- Hangs two electronics units inside the top of a telescopic column, under a fixed deck.
- Datum: deck underside z = 0, column axis x = y = 0, in mm.
- Deck threads: M4 at (−16, −25) and (36, −25), reached from below.
- Units: a computer 72 wide, 90 long, 24 deep, 0.26 kg; a servo driver 46 × 90 × 22, 0.14 kg. Each has four M3 threads in its base on a 34 × 76 pattern and its sockets at one short end, where plugs and leads need about 45 of free height.
- A sleeve wall slides past at y = −49. Ropes run at y = −1.
- The rising lift gear stops at z = −355, except for an upright cable tube that it carries up beside the units: its rim, 51 across and centred on (64, 7), rises to z = −31.
- The robot starts and brakes gently; the air is dry.
- Quantity: 100 a year.

Only 0.4 kg hangs here, so stiffness and clearance matter more than strength. One 2 mm sheet of 5052, laser cut and folded once, does it without tooling. This alloy takes an inside radius of 2 mm without cracking.

The plate is 80 mm wide and hangs 234 mm down, at y = −42 to −40. The units are mounted one above the other on its rear face, the computer with its sockets up and the driver with its sockets down, so that both ends are free for plugs. The deepest unit ends at y = −16, well clear of the ropes. The cable tube comes closer: its rim passes 3.7 mm from the computer's corner at x = 46.

On the other face the M3 button heads stand out by 1.7 mm, which leaves 5.3 mm to the moving sleeve. A fold that is one degree off shifts the lower edge by 4 mm, so it still clears. One degree off the other way, the computer's lower end, 137 mm down, moves 2.4 mm toward the cable tube, and its corner still clears the rim by 1.9 mm.

The 25 mm flange folds back over the units. That puts the screws at y = −25, within 4 mm of the units' centres, and the weight hardly bends the fold.

The part in build123d (millimetres):

```python
"""Rack."""

from build123d import *

PX = (1, 0, 0)
PY = (0, 1, 0)
NZ = (0, 0, -1)
CLEAR = {2.5: 2.9, 3: 3.4, 4: 4.5, 5: 5.5, 6: 6.6, 8: 9, 20: 21}
DRIVER_HOLES = [(x, y) for x in (-17, 17) for y in (-38, 38)]
RACK_X, RACK_Y, RACK_H, RACK_T, RACK_SCREWS = (-30, 50), (-42, -17), 234, 2, [(-16, -25), (36, -25)]
COMPUTER_Z = -92
LIFT_DRIVER_Z = -186


def middle(ends):
    return sum(ends) / 2


def at_x(x):
    return Plane.YZ.offset(x)


def facing(point, way):
    """The place whose z axis points that way."""
    return Plane(point, x_dir=PY if way[0] else PX, z_dir=way).location


def block(x, y, z, mode=Mode.ADD):
    add(Solid.make_box(abs(x[1] - x[0]), abs(y[1] - y[0]), abs(z[1] - z[0]), Plane((min(x), min(y), min(z)))), mode=mode)


def bosses(points, way, d, length, mode=Mode.ADD):
    add([Solid.make_cylinder(d / 2, length, Plane(facing(p, way))) for p in points], mode=mode)


def holes(points, way, d, depth):
    bosses(points, way, d, depth, Mode.SUBTRACT)


def prism(plane, outline, length, radius=0, mode=Mode.ADD):
    with BuildSketch(plane) as sketch:
        Polygon(*outline, align=None)
        if radius:
            fillet(sketch.vertices(), radius)
    extrude(sketch.sketch, length, dir=plane.z_dir, mode=mode)


def slab(plane, u, v, radius, length, mode=Mode.ADD):
    """A rectangle with round corners, extruded."""
    prism(plane, [(u[0], v[0]), (u[1], v[0]), (u[1], v[1]), (u[0], v[1])], length, radius, mode)


RACK_HOLES = [(middle(RACK_X) + x, z + y) for z in (COMPUTER_Z, LIFT_DRIVER_Z) for x, y in DRIVER_HOLES]

width = RACK_X[1] - RACK_X[0]
with BuildPart() as rack:
    slab(at_x(RACK_X[0]), (RACK_Y[0], 20), (-2 * RACK_H, 0), 2 * RACK_T, width)
    slab(at_x(RACK_X[0]), (RACK_Y[0] + RACK_T, 40), (-2 * RACK_H, -RACK_T), RACK_T, width, Mode.SUBTRACT)
    block(RACK_X, RACK_Y, (-RACK_H, 0), Mode.INTERSECT)
    holes([(*p, 0) for p in RACK_SCREWS], NZ, CLEAR[4], RACK_T)
    holes([(x, RACK_Y[0], z) for x, z in RACK_HOLES], PY, CLEAR[3], RACK_T)

result = rack.part
```
